The carrying strap of an amplifier needs something softer for the fingers under its arch. The strap is leather, 24 mm wide and 4 mm thick. From its crown it curves down at a centreline radius of 110 mm for 22 degrees to each side, then runs straight. Its folded ends come back underneath, 4 mm thick, and stop 50.7 mm from the crown, measured along the strap's centreline. The crown's underside is 31.5 mm above the cabinet, and fingers need 25 mm there. A hand about 85 mm wide lifts here, with 320 N at worst. Whatever you add is sewn on through the strap. 3,000 a year.

Fingers should feel one even surface, so the pad continues the line of the strap's folded ends: the same 24 mm width and the same 4 mm thickness. It stops 0.5 mm short of them on each side. They cannot ride over each other, and the step is too narrow to pinch.

That makes it about 97 mm long along its own middle, enough for the 85 mm hand. The space left below the crown is 31.5 − 4 = 27.5 mm, which clears the fingers; at rest it narrows to about 17 mm at the pad's ends.

At 320 N the hand presses on 85 × 24 = 2,040 mm², about 0.16 MPa, which leather bears easily. The lift squeezes the pad against the strap, so the seam only has to keep it in place.

It is cut flat from leather on a steel-rule die, with no holes, and takes its curve when it is sewn to the arched strap.

The part in CadQuery (millimetres):

```python
"""Strap pad."""

from math import cos, radians, sin
import cadquery as cq

STRAP_W, STRAP_T, STRAP_H = 24, 4, 33.5
ARCH_R, ARCH_A = 110, 22
PAD_L = 8.5

ARCH_Z = STRAP_H - ARCH_R  # height of the arch's centre
TOP_R = ARCH_R - STRAP_T / 2
BOTTOM_R = TOP_R - STRAP_T


def arch_point(radius, run=0):
    """The point at the arch's right end, or a run further along the straight that follows it."""
    a = radians(ARCH_A)
    return radius * sin(a) + run * cos(a), ARCH_Z + radius * cos(a) - run * sin(a)


top_x, top_z = arch_point(TOP_R)
top_end_x, top_end_z = arch_point(TOP_R, PAD_L - 0.5)
bottom_x, bottom_z = arch_point(BOTTOM_R)
bottom_end_x, bottom_end_z = arch_point(BOTTOM_R, PAD_L - 0.5)

pad = (
    cq.Workplane("XZ")
    .moveTo(-top_end_x, top_end_z)
    .lineTo(-top_x, top_z)
    .threePointArc((0, ARCH_Z + TOP_R), (top_x, top_z))
    .lineTo(top_end_x, top_end_z)
    .lineTo(bottom_end_x, bottom_end_z)
    .lineTo(bottom_x, bottom_z)
    .threePointArc((0, ARCH_Z + BOTTOM_R), (-bottom_x, bottom_z))
    .lineTo(-bottom_end_x, bottom_end_z)
    .close()
    .extrude(STRAP_W / 2, both=True)
)

result = pad
```
